- Covers the end of a robot's elbow joint, where a metal hexagon drives the elbow's plastic ear, and the screws that hold the hexagon.
- Datum: middle of the elbow, measured outward along its axis.
- The ear has a round recess, 30 mm across, with its floor at 39 mm. Outside, the ear is part of a ball of 44 mm radius about the datum, but from 11 mm off the axis toward the hand it is a cylinder of 42.6 mm radius along the forearm; the cap must continue it.
- The hexagon, 24 mm across flats, also ends at 39 mm and has an M3 thread, 6 mm deep, in its middle. It starts at 34 mm, on a 2 mm web of the ear with a 20.3 mm hole.
- Sleeves and hands brush over it, so nothing may stand out.
- Taken off whenever the forearm is removed.
- Two on each arm, 240 a year.

The cap is a slice of the ear's outside form, 29.6 mm across, so it drops into the recess with 0.2 mm of play all round. It is 5 mm thick in the middle and 2.4 mm at its rim, which rises to 3.6 mm toward the hand. Nylon printing makes so small a domed piece in batches with no tool, and grey paint matches it to the ear.

On the hand's side the cap follows the ear's cylinder from 11 mm off the axis. The ear's edge lies at 42.6 mm there, and the rim of a plain slice of the ball would lie at 41.4 mm, so a ledge of up to 1.2 mm would stand out and could catch a sleeve. The cap therefore has one right way round: its raised edge is turned toward the hand, and held there while the screw is tightened. A cap that sits 5° off leaves a step of 0.2 mm.

Its flat underside lies on the hexagon's end and overlaps the recess's floor around it. It needn't hold the ear on: the ear's web lies behind the hexagon, which can't pass the web's 20.3 mm hole.

One M3 × 6 screw in the middle is enough, since the cap carries no torque. Its head sits in a 6.2 mm well on a floor 1.6 mm thick. The 3 mm head then ends 0.4 mm below the ball's surface, and 4.4 mm of thread reaches into the metal.

The model, in CadQuery:

```python
"""Elbow cap."""

import cadquery as cq

FAR = 2000
CLEAR = {2: 2.4, 2.5: 2.9, 3: 3.4, 4: 4.5, 5: 5.5, 6: 6.6, 8: 9}
POST_WELL = 6.2
FORK_BALL_R, FORK_R = 44, 42.6  # the ear's ball, and its cylinder toward the hand
SPACER_HEAD = (34, 39)
ELBOW_CAP_D, ELBOW_CAP_SEAT = 30, 40.6


def rod(d, z):
    """An upright cylinder between two heights."""
    return cq.Workplane("XY").workplane(offset=z[0]).circle(d / 2).extrude(z[1] - z[0])


result = (
    cq.Workplane("XZ")
    .sphere(FORK_BALL_R)
    .union(cq.Workplane("YZ").circle(FORK_R).extrude(-80))  # the hand lies toward -x
    .intersect(rod(ELBOW_CAP_D - 0.4, (SPACER_HEAD[1], FORK_BALL_R + 1)))
    .cut(rod(CLEAR[3], (-FAR, FAR)))
    .cut(rod(POST_WELL, (ELBOW_CAP_SEAT, FAR)))
)
```
